A pool lift's actuator is held at its lower end by a pair of these pieces on top of a welded steel tower; we need 4,000 a year. Measured from the top front edge of the tower's 5 mm back plate, the 12 mm actuator pin lies 66 mm forward and 62 mm up. The tower's top is closed by a 10 mm plate that reaches 62 mm forward and may be slotted. The actuator's eye is 32 mm wide, and its 88 mm gear housing begins 19 mm beyond the pin. In use the actuator swings from nearly upright to 23 degrees below level, toward the pool. There it pulls hardest: 12.7 kN on the pair at proof load, which must cause no yielding. The place is outdoors, splashed with chlorinated water.

The pull acts well above the tower, so bending at its top plate sizes this piece. One lug takes 6.35 kN: 5.8 kN forward at 62 mm and 2.5 kN down at 40 mm from the section's middle, about 460 Nm together. A section 52 mm wide and 10 mm thick then sees 107 MPa with the direct load, about half the yield of 304 plate.

The lug passes through the top plate and runs 108 mm down the back plate, which gives long welds on two sides. Below the top plate it tapers to 26 mm. The eye has a 16 mm radius, inside the 19 mm that the gear housing leaves, and the front edge slopes back below it so that the housing can swing down. The hole is 12.4 mm, as the pin must pass two plates that have been welded separately.

It is laser cut, tumbled, TIG welded and powder coated with the tower.

The part in CadQuery (millimetres):

```python
"""Lug, drawn flat: x points forward and y up. The back plate's top front edge is at (-101, 378)."""

from math import cos, radians, sin
import cadquery as cq

PLATE, SHEET = 10, 5
TOWER_REAR = -106
TOWER_TOP = 378
LUG_R = 16
LUG_W = 52
LUG_FOOT = 270
M12_HOLE = 12.2
WELD_PLAY = 0.2
ACT_FOOT = (-35, 440)


def polar(centre, r, angle):
    return centre[0] + r * cos(radians(angle)), centre[1] + r * sin(radians(angle))


rear = TOWER_REAR + SHEET
lug = (
    cq.Workplane("XY")
    .moveTo(rear, LUG_FOOT)
    .lineTo(rear + LUG_W / 2, LUG_FOOT)
    .lineTo(rear + LUG_W, TOWER_TOP - LUG_W)
    .lineTo(rear + LUG_W, TOWER_TOP + 2)
    .lineTo(*polar(ACT_FOOT, LUG_R, -30))
    .threePointArc(polar(ACT_FOOT, LUG_R, 40), polar(ACT_FOOT, LUG_R, 110))
    .lineTo(rear, ACT_FOOT[1] - 2)
    .close()
    .moveTo(*ACT_FOOT)
    .circle((M12_HOLE + WELD_PLAY) / 2)
    .extrude(PLATE)
)

result = lug
```
